What the user turns to raise, lower or focus a microscope: a finger grip for the end of a lead screw.

- The shaft is Ø5.96 with a plain end. Measured from that end, 31 mm are free.
- Torque: an estimated 0.08 N m on the stiffest of the slides, in either direction.
- One turn moves the microscope 1 mm, and users make many turns with two fingers, often in gloves.
- It must come off again, because the lead screw is withdrawn for service.
- It must not slip or wobble on the shaft.
- Clean laboratory with alcohol wipes.
- 180 a year.

Two fingers roll a small knob faster than a large one, so the diameter is kept at 13 mm. At 0.08 N m the rim then needs 0.08 / 0.0065 = 12 N, which a finger and thumb can give. The knob is turned from 303 stainless bar and knurled for gloves; it needs no coating that would wear off.

It is 11 mm long, about a fingertip's width. The bore is reamed to 6 mm and is blind, 8 mm deep, so the shaft's end is hidden and also sets how far the knob goes on. That depth is more than the shaft's diameter, which keeps the knob from wobbling. The drill's point leaves about 1 mm of metal at the closed end.

An M3 set screw, 4 mm from the mouth, presses on the middle of the seated length. It holds the torque and lets the knob come off with one key. Both rims have 0.5 mm chamfers.

CAD program (build123d, mm):

```python
"""Lift knob. z = 0 is the mouth of its bore; the shaft's end comes to z = 8.
The rim is drawn smooth: its knurl must be called for on the drawing."""

from math import radians, tan
from build123d import *

X = Vector(1, 0, 0)
Z = Vector(0, 0, 1)
CUT = Mode.SUBTRACT
POINT = 1 / tan(radians(59))  # height of a drill's point over its radius
LEAD_IN = 0.3
TAP, REAM = "tap", "ream"
LEAD_D = 6
LIFT_KNOB_D = 13
LIFT_KNOB_L = 11
KNOB_DEPTH = 8


def polygon(*corners):
    """A sketch through corners (u, v), or (u, v, radius) where one is rounded."""
    with BuildSketch() as sketch:
        Polygon(*[c[:2] for c in corners], align=None)
        for u, v, radius in (c for c in corners if len(c) == 3):
            fillet(sketch.vertices().sort_by_distance((u, v, 0))[0], radius)
    return sketch.sketch


def turned(*profile, mode=Mode.ADD):
    """Revolves corners (radius, z) about z."""
    revolve(Plane.XZ * polygon(*profile), Axis.Z, mode=mode)


def drilled(points, way, *steps, blind=False):
    """Holes from points along way, in steps of (diameter, depth) or (diameter, depth, TAP or REAM).
    A blind one ends in the drill's point; a reamed mouth from 5 mm up has a lead-in."""
    upward = {"align": (Align.CENTER, Align.CENTER, Align.MIN), "mode": CUT}
    with Locations(*[Plane(Vector(p), z_dir=way).location for p in points]):
        for d, depth, *_ in steps:
            Cylinder(d / 2, depth, **upward)
        if blind:
            with Locations((0, 0, depth)):
                Cone(d / 2, 0, d / 2 * POINT, **upward)
        mouth = steps[0][0] / 2
        if REAM in steps[0] and mouth >= 2.5:
            Cone(mouth + LEAD_IN, mouth - LEAD_IN, 2 * LEAD_IN, **upward)


def reamed(points, way, d, depth, blind=False):
    """H7."""
    drilled(points, way, (d, depth, REAM), blind=blind)


def threaded(points, way, size, depth):
    """Threads that run out into the open."""
    drilled(points, way, (size, depth, TAP))


d = LIFT_KNOB_D
length = LIFT_KNOB_L
depth = KNOB_DEPTH

r = d / 2
with BuildPart() as part:
    turned((0, 0), (r - 0.5, 0), (r, 0.5), (r, length - 0.5), (r - 0.5, length), (0, length))
    reamed([(0, 0, 0)], Z, LEAD_D, depth, blind=depth < length)
    threaded([(r, 0, depth / 2)], -X, 3, r)

result = part.part
```
